- Pivot for the tow link of a toy that couples into a train. The datum is the top of the boss that the link lies on.
- Link: 0.8 mm thick, with a 2.6 mm pivot hole. It must swing freely after fitting.
- Boss: 4.2 mm across, with a 1.8 mm hole. The casting is 2.3 mm thick from the datum to its underside.
- The underside is 3 mm above the table, and the toy must roll over small crumbs.
- It goes in from above; a press tool can reach the underside.
- A 90 N pull on the link must not free it.
- Dry indoor use, handled by children.
- 200,000 a year.

The link must stay loose after setting, so the rivet seats on the boss and not on the link. A 2.4 mm shoulder stands 1.05 mm high, which leaves 0.25 mm over the 0.8 mm link.

The 3.8 mm head overlaps the link's hole by 0.6 mm all round. A small raised nub finishes its top.

Below the shoulder a 1.6 mm shank passes through the casting. Its end is set to 2.8 mm across and 0.5 mm high, so 2.5 mm stays clear above the table. It must be set by orbital riveting, not squeezed in one straight stroke. A straight stroke takes about 600 MPa x 6.2 mm² = 3.7 kN. That is 820 MPa on the shoulder's 4.5 mm², which would swell in the link's hole and jam it. Orbital riveting needs about a fifth of the load, or 160 MPa. An upward pull of 90 N puts 90 / 2.0 = 45 MPa on the shank.

It is cold headed in C10C, which is soft enough to set. The shank is extruded from wire of the shoulder's size and the head is upset. The model shows the rivet as set; it is supplied with a straight 1.6 mm shank. This needs 2.3 mm for the casting and 1.4 mm for the set end, so 3.7 mm, and up to 0.7 mm more if it swells to fill the hole. A setting trial must fix the length. Nickel plating protects it from damp hands.

The model, in build123d:

```python
"""Link rivet, as set. Its shoulder seats on the link boss, so the link stays free."""

from build123d import *

BASE_Z = 3
LINK_Z = 5.3
LINK_T = 0.8
LINK_SHOULDER = 2.4
LINK_PLAY = 0.25
LINK_HEAD_D, LINK_HEAD_H, LINK_NUB_D, LINK_NUB_H = 3.8, 1, 1.8, 0.3
LINK_SHANK, LINK_SET_D, LINK_SET_H = 1.6, 2.8, 0.5


def link_rivet_head():
    """Half section from the shoulder's seat up to the axis."""
    under = LINK_T + LINK_PLAY
    top = under + LINK_HEAD_H
    return [(LINK_SHANK / 2, 0), (LINK_SHOULDER / 2, 0), (LINK_SHOULDER / 2, under), (LINK_HEAD_D / 2, under), (LINK_HEAD_D / 2, under + 0.3),
            (LINK_HEAD_D / 2 - 0.35, top - 0.35), (LINK_NUB_D / 2, top), (LINK_NUB_D / 2 - 0.2, top + LINK_NUB_H), (0, top + LINK_NUB_H)]


grip = BASE_Z - LINK_Z
with BuildPart() as rivet:
    with BuildSketch(Plane.XZ) as section:
        Polygon((0, grip - LINK_SET_H), (LINK_SET_D / 2, grip - LINK_SET_H), (LINK_SET_D / 2, grip), (LINK_SHANK / 2, grip), *link_rivet_head(), align=None)
        fillet(section.vertices().group_by(Axis.Y)[0].sort_by(Axis.X)[-1], LINK_SET_H - 0.1)
    revolve()

result = rivet.part
```
